Glass burettes rest sideways against fixed metal posts, and each post needs a soft cover that also sets where the tube lies.
1. The post is 6.5 mm across at its root, 5.8 mm near its top and 14 mm high, with five ribs 0.3 mm proud. It stands on a round seat 12.2 mm across.
2. The tube crosses the post at a right angle. It is 12 to 18 mm across, most often 14 mm, and its axis should settle about 9.5 mm above the seat.
3. It is pressed on with 12 to 20 N and must not slip when wet.
4. The cover goes on and comes off by hand, without glue, and stays on in use.
5. It stays stretched for years in air, with wipes of water and 70% ethanol, at 5 to 40 °C.
6. 120,000 are needed a year.

EPDM stands ozone and ethanol while stretched, which rules the choice of rubber here. Compression moulding in many cavities suits 120,000 a year.

The sleeve is a spool. Its foot is 12.2 mm across, to match the seat, and its top 11.2 mm. Between them a waist of about 9.4 mm, centred about 9.7 mm up, draws the tube close to its height. The waist is rounded to 7 mm radius, the radius of the common 14 mm tube. Larger tubes rest on the flanks instead.

The bore is 6.1 mm at its mouth, 0.4 mm under the post, and follows the post's taper. That stretch and the ribs hold it without glue, and a pull removes it. The bore is 14.2 mm deep, so the foot reaches the seat before the post touches the end.

At the waist the rubber is about 1.9 mm thick. A low cone closes the top. Wet grip on glass remains to be tested.

The part in build123d (millimetres):

```python
"""Waisted sleeve."""

from math import radians, tan
from build123d import *

DRAFT = 1.5
SLOPE = tan(radians(DRAFT))
POST_D, POST_H = 6.5, 14  # cores of the sleeves
SLEEVE_H, CROWN = 16, 1.7
SPOOL_FOOT_D, SPOOL_WAIST_D, SPOOL_TOP_D, SPOOL_BANDS = 12.2, 8.8, 11.2, (4.5, 9.5, 14)
STRETCH = 0.4  # the bore is so much smaller than its post


def rounded(points):
    """A face through (x, y, corner radius) points."""
    with BuildSketch() as face:
        Polygon(*[p[:2] for p in points], align=None)
        for x, y, radius in points:
            if radius:
                fillet(face.vertices().sort_by_distance((x, y))[0], radius)
    return face.sketch


def sleeve(flank):
    """A closed rubber sleeve whose outside follows these points, each corner rounded to its radius."""
    bore, depth = (POST_D - STRETCH) / 2, POST_H + 0.2
    with BuildPart() as part:
        with BuildSketch(Plane.XZ):
            add(rounded([(0, depth, 0), (bore - depth * SLOPE, depth, 0.5), (bore, 0, 1), *flank, (0, SLEEVE_H + CROWN, 0)]))
        revolve(axis=Axis.Z)
    return part.part


foot, waist, top = SPOOL_BANDS

result = sleeve([(SPOOL_FOOT_D / 2, 0, 0), (SPOOL_FOOT_D / 2, foot, 2), (SPOOL_WAIST_D / 2, waist, 7),
               (SPOOL_TOP_D / 2, top, 2), (SPOOL_TOP_D / 2, SLEEVE_H, 0.4)])
```
